A catapult joint is loaded by stretching its spring with a small lever, and that lever is yours. It swings by 52° about an M3 bolt, threaded over its whole length, that crosses a 25 mm gap between two nuts. The lever has to stay in the middle of that gap by itself.

Take the bolt's axis as datum, with x along the lever. The spring hooks on at x = 24 mm, on the lever's centreline. Its loop is 1 mm wire on a 9.1 mm coil, and it pulls up to 21 N. Two cords, 0.7 mm thick, one from each side, pull the other way from a point at x = 26, 7.5 mm to the side, with about 15 N each.

It works indoors, for a few hundred loadings a year. We build two a year.

Spring and cords act close together at the tip, and their pulls across the lever largely cancel, so little bending is left in the arm. A flat PLA lever 4.4 mm thick is enough. It is printed solid and lying flat, so the pull runs along the layers. At the spring's eye, 2.6 mm in a 6 mm wide tip, 3.4 × 4.4 mm of material is left: 21 N over 15 mm² is 1.4 MPa.

The cords' eye is 2 mm and sits on a short cross-head to the side, so both cords share one hole without touching the spring's loop.

To stay in the middle, the 9 mm hub takes a heat-set M3 insert in a 4 mm hole, and the lever rides on the bolt's thread. Over 52° it moves sideways by 0.5 × 52/360 = 0.07 mm, which doesn't matter in a 25 mm gap. No spacers are needed, but the lever turns on a thread and will have some wobble.

CAD program (build123d, mm):

```python
"""Spring lever. It swings on the M3 bolt, and the two cords draw it against the spring."""

import math
from build123d import *

INSERT_D = 4
SPRING_EYE = 2.6
LEVER_HUB, LEVER_TIP, LEVER_T = 9, 6, 4.4
LEVER_SPRING_R, LEVER_CORD_AT, LEVER_CORD_EYE = 24, (26, 7.5), 2


def bearing(a, b):
    return math.degrees(math.atan2(b[1] - a[1], b[0] - a[0]))


with BuildPart() as lever:
    with BuildSketch(Plane.XZ):
        Circle(LEVER_HUB / 2)
        Polygon((0, -LEVER_HUB / 2 + 1), (LEVER_SPRING_R, -LEVER_TIP / 2), (LEVER_SPRING_R, LEVER_TIP / 2), (0, LEVER_HUB / 2 - 1), align=None)
        with Locations(Location((Vector(LEVER_SPRING_R, 0) + Vector(LEVER_CORD_AT)) / 2)):  # cross-head
            SlotCenterToCenter(math.dist((LEVER_SPRING_R, 0), LEVER_CORD_AT), LEVER_TIP, rotation=bearing((LEVER_SPRING_R, 0), LEVER_CORD_AT))
        with Locations(LEVER_CORD_AT):
            Circle(LEVER_CORD_EYE / 2, mode=Mode.SUBTRACT)
        with Locations((LEVER_SPRING_R, 0)):
            Circle(SPRING_EYE / 2, mode=Mode.SUBTRACT)
        Circle(INSERT_D / 2, mode=Mode.SUBTRACT)  # for an M3 insert: the bolt's thread keeps the lever in the middle
    extrude(amount=LEVER_T / 2, both=True)

result = lever.part
```
